- Sets the height of one side of a levelling board behind a tiller, and holds it there.
- Datum: the lower bolt's axis; distances run up the stay.
- Lower end: an M10 bolt through a 6 mm lug, whose face is 10 mm from the stay's axis. The board's bar begins 21 mm below the bolt.
- Upper end: an 8 mm bracket with a 22 mm hole, its middle at 219 mm. The depot must be able to shift it 17 mm either way and lock it with spanners.
- Load: 0.4 kN across the stay at its lower end, with shocks.
- Wet soil; it must still adjust after a season.
- 400 a year.

A threaded rod with a nut on each side of the bracket gives stepless setting and locks by itself. The bracket's 22 mm hole suits M20.

Bending is worst at the bracket with the stay at its longest: 0.4 kN × 236 mm = 94 N m. The thread's core of 16.9 mm carries that at about 200 MPa, just inside the 225 MPa that S235 yields at in this size. S235 would leave no room for the shocks: 0.45 kN would already bend the stay. So I make it of C45, quenched and tempered, which yields at 430 MPa and so bears 0.86 kN, twice the load. A thinner rod would again have no room for shocks: M16 comes to about 390 MPa.

I use 20 mm bar, so the shank needs no turning; it is cut to 282 mm, faced and chamfered. The thread covers the upper 100 mm. Two nuts, the bracket and 34 mm of travel need about 78. Left bare, the thread would rust to its nuts in wet soil, so stay and nuts are zinc-plated, and the thread is greased when the nuts go on.

The lower end has a 10.5 mm cross hole, 14 mm from the tip. That leaves 7 mm to the board's bar.

CAD program (OpenSCAD, mm):

```openscad
// Stay. Origin: the middle of its lower tip, 14 below the lower bolt's axis; z runs up the stay.

$fn = 96;

eps = 0.01;

CROSS_HOLE = 10.5;
STAY_D = 20;  // bar of C45, quenched and tempered; zinc-plated once it is threaded and drilled
STAY_X = [36, 318];

STAY_PIN_X = STAY_X[1] - 14;
STAY_L = STAY_X[1] - STAY_X[0];
STAY_PROFILE = [
    [0, STAY_L],
    [STAY_D / 2 - 2, STAY_L],
    [STAY_D / 2, STAY_L - 2],
    [STAY_D / 2, 1],
    [STAY_D / 2 - 1, 0],
    [0, 0]
];

module stay() {
    difference() {
        rotate_extrude()
            polygon(STAY_PROFILE);
        translate([0, 0, STAY_X[1] - STAY_PIN_X])
            rotate([0, 90, 0])
                cylinder(d = CROSS_HOLE, h = STAY_D + 2 * eps, center = true);
    }
}

stay();
```
